Inside a 16 mm air cylinder, a toothed bar between two plastic pistons turns a gear wheel by moving 28.3 mm.
- Wheel: module 1, 5 mm wide, halfway along the cylinder. The pitch line is 5 mm from the cylinder's axis.
- Pistons: each has a shank 8.08 mm in diameter and 4 mm long, to be pressed into the bar's end. Their lands run in the bore and are the only guide; the bar may not touch it.
- Between the pistons' inner shoulders there is room for 50 mm.
- A disc magnet, 5 mm in diameter and 3 mm thick, must pass under two sensors at one side, square to the teeth. The sensors are 5 mm in diameter, with their middles 2.5 mm from the cylinder's axis toward the wheel. Upper and lower fingers have them on opposite sides.
- Force: 121 N at 6 bar, 161 N at 8 bar.
- 100 a year. The same part should fit both fingers.

The bar is turned from 42CrMo4 to 14 mm, which leaves 1 mm to the bore all round. At 49 mm long it stays within the 50 mm between the pistons.

One side is milled flat 6 mm from the axis, and 13 tooth gaps are cut there. The outer gaps are 37.7 mm apart, so the wheel keeps nearly 5 mm of teeth beyond each end of its 28.3 mm travel. At 161 N on 5 mm of width, tooth bending is about 70 MPa. The toothed length is skin-hardened against wear.

For the magnet I mill a flat 3.5 mm from the axis, 20 mm long, with a shallow pocket. The magnet then stands free of the surrounding steel and its top is 6 mm from the axis, inside the bore. The pocket is 0.4 mm off the axis toward the teeth, which leaves 0.8 mm to the bottom of the gaps; the magnet passes 2.1 mm off the sensors' middles and still overlaps them by 2.9 mm. The flat is repeated on the opposite side, so one part fits both fingers. The teeth between the flats are still 7 mm wide.

Each end has an 8 mm seat for the piston, and a 5.5 mm hole beyond it that saves mass and leaves 1 mm under the outer gaps.

The model, in build123d:

```python
"""Swivel rack."""

import itertools
import math
from typing import NamedTuple
from build123d import *

LEAD_IN = 0.4
DRILL_POINT = 140
BACKLASH = 0.06
RAMP_ANGLE = 20  # an O-ring that has crossed a circlip groove is led back into its bore by a ramp
RAMP_L = round(LEAD_IN / math.tan(math.radians(RAMP_ANGLE)), 1)
SWIVEL_BORE, SWIVEL_RACK_D, SWIVEL_RACK_L, RACK_LINE = 16, 14, 49, 5
SWIVEL_MAGNET, MAGNET_X, MAGNET_DECK, MAGNET_DECK_L = (5, 3), 0.4, 3.5, 20  # the magnet stands free on a flat of the rack
SWIVEL_GAPS = range(-6, 7)
WAY = {"+X": (1, 0, 0), "-X": (-1, 0, 0), "+Y": (0, 1, 0), "-Y": (0, -1, 0), "+Z": (0, 0, 1), "-Z": (0, 0, -1)}
SIDES = (1, -1)  # the magnet flats toward +Y (lower finger) and -Y (upper finger)


class Step(NamedTuple):
    """One diameter of a hole; its depth counts from the mouth."""

    kind: str
    d: float
    depth: float
    through: bool = False
    pitch: float = 0
    width: float = 0
    ramp: bool = False


class Holes(NamedTuple):
    """Like holes: the way their mouths look, the mouths' middles, and the steps from the mouth inward."""

    face: str
    at: list
    steps: list


class Round(NamedTuple):
    """One length of a turned piece; a thread runs in from the free end, and edge is the chamfer there. A cone runs from d up to the diameter to."""

    d: float
    length: float
    thread: float = 0
    edge: float = LEAD_IN
    to: float = 0


def drilled(d, depth, through=False):
    return [Step("drill", d, depth, through)]


def sunk(d, depth):
    return [Step("sink", d, depth)]


def both(size):
    return (-size, size)


def grid(*axes):
    """Every point that these x, y and z give; each is one size or several."""
    return list(itertools.product(*(a if isinstance(a, (tuple, list)) else [a] for a in axes)))


def core(step):
    """Diameter and depth of the drill that opens a step."""
    if step.kind == "tap":
        return round(step.d - step.pitch + 0.01, 1), step.depth + (0 if step.through else 2 * step.pitch)
    if step.kind == "ream":
        return step.d - 0.2, step.depth + (0 if step.through else 1)
    return step.d, step.depth


def point_length(d):
    return d / 2 / math.tan(math.radians(DRILL_POINT / 2))


def half_section(points):
    with BuildSketch(Plane.XZ) as section:
        Polygon(*[p for p, _ in itertools.groupby(points)], align=None)
    return section.sketch


def hole_profile(steps):
    """Radius and height round a hole whose mouth lies at z = 0."""
    bores = [s for s in steps if s.kind != "groove"]
    points, top = [(0, 0)], 0
    for step in bores:
        r = step.d / 2
        lead = LEAD_IN * (top == 0 and step.kind in ("seat", "ream"))
        points += [(r + lead, -top), (r, -top - lead)]
        for ring in steps:
            if ring.kind == "groove" and top < ring.depth <= step.depth:
                near = ring.width - ring.depth
                points += [(r, near), (ring.d / 2, near), (ring.d / 2, -ring.depth), (r + LEAD_IN * ring.ramp, -ring.depth), (r, -ring.depth - RAMP_L * ring.ramp)]
        points.append((round(r - (step.depth - top) * (step.kind == "cone"), 6), -step.depth))
        top = step.depth
    if step.through or step.kind in ("seat", "sink", "cone"):
        return points + [(0, -top)]
    d, depth = core(step)
    return points + [(d / 2, -top), (d / 2, -depth), (0, -depth - point_length(d))]


def facing(face, point):
    return Plane(point, z_dir=WAY[face]).location


def mouths(row, depth=0):
    """A place in each hole of a row, so deep, with z pointing out."""
    return [facing(row.face, p) * Pos(0, 0, -depth) for p in row.at]


def drill(table):
    """Cuts a table of holes from the part that is being built."""
    for row in table.values():
        tool = Solid.revolve(half_section(hole_profile(row.steps)).face(), 360, Axis.Z)
        with Locations(*mouths(row)):
            add(tool, mode=Mode.SUBTRACT)


def length_of(rounds):
    return sum(r.length for r in rounds)


def end_chamfer(end):
    return 0.7 if end.thread else end.edge


def turned(rounds):
    """Half section of a turned piece that stands on z = 0, chamfered at both ends."""
    points, z = [], 0
    for part in rounds:
        points += [(part.d / 2, z), ((part.to or part.d) / 2, z + part.length)]
        z += part.length
    (r0, _), (r1, _), c0, c1 = points[0], points[-1], end_chamfer(rounds[0]), end_chamfer(rounds[-1])
    return half_section([(0, 0), (r0 - c0, 0), (r0, c0), *points[1:-1], (r1, z - c1), (r1 - c1, z), (0, z)])


def rack_gaps(line, middles):
    """Tooth gaps of module 1 along z, open toward +x, with the pitch line at x = line."""
    half = [(math.pi / 2 + BACKLASH) / 2 + h * math.tan(math.radians(20)) for h in (-1.25, 1.25)]
    with BuildSketch(Plane.XZ) as gaps:
        with Locations(*[(line, z) for z in middles]):
            Polygon((-1.25, -half[0]), (1.25, -half[1]), (1.25, half[1]), (-1.25, half[0]), align=None)
    return gaps.sketch


def panel(xs, ys, radius=0, plane=Plane.XY):
    """A rectangle between two x and two y of a plane."""
    with BuildSketch(plane) as sketch:
        with Locations((sum(xs) / 2, sum(ys) / 2)):
            Rectangle(abs(xs[1] - xs[0]), abs(ys[1] - ys[0]))
        if radius:
            fillet(sketch.vertices(), radius)
    return sketch.sketch


def top_hole(rounds, steps):
    return Holes("+Z", grid(0, 0, length_of(rounds)), steps)


def foot_hole(steps):
    return Holes("-Z", grid(0, 0, 0), steps)


SWIVEL_RACK = [Round(SWIVEL_RACK_D, SWIVEL_RACK_L)]
SWIVEL_RACK_GAPS = [SWIVEL_RACK_L / 2 + k * math.pi for k in SWIVEL_GAPS]
PISTON_SEAT = sunk(8, 4.2) + drilled(5.5, 13)
SWIVEL_RACK_HOLES = {
    "near piston": foot_hole(PISTON_SEAT),
    "far piston": top_hole(SWIVEL_RACK, PISTON_SEAT),
    "upper magnet": Holes("-Y", grid(MAGNET_X, -MAGNET_DECK, SWIVEL_RACK_L / 2), sunk(SWIVEL_MAGNET[0] + 0.1, 0.5)),
    "lower magnet": Holes("+Y", grid(MAGNET_X, MAGNET_DECK, SWIVEL_RACK_L / 2), sunk(SWIVEL_MAGNET[0] + 0.1, 0.5)),
}


def magnet_deck():
    return panel(both(SWIVEL_RACK_D), [(SWIVEL_RACK_L + z) / 2 for z in both(MAGNET_DECK_L)], 5.5, Plane.XZ)


def rack_flat():
    return panel(both(SWIVEL_BORE / 2 + 4), (-7, SWIVEL_RACK_L + 7), 5.5, Plane.YZ)


with BuildPart() as rack:
    revolve(turned(SWIVEL_RACK), Axis.Z)
    extrude(Pos(RACK_LINE + 1, 0, 0) * rack_flat(), SWIVEL_BORE, mode=Mode.SUBTRACT)
    extrude(rack_gaps(RACK_LINE, SWIVEL_RACK_GAPS), SWIVEL_BORE, both=True, mode=Mode.SUBTRACT)
    for side in SIDES:
        extrude(Pos(0, side * MAGNET_DECK, 0) * magnet_deck(), SWIVEL_BORE, dir=(0, side, 0), mode=Mode.SUBTRACT)
    drill(SWIVEL_RACK_HOLES)

result = rack.part
```
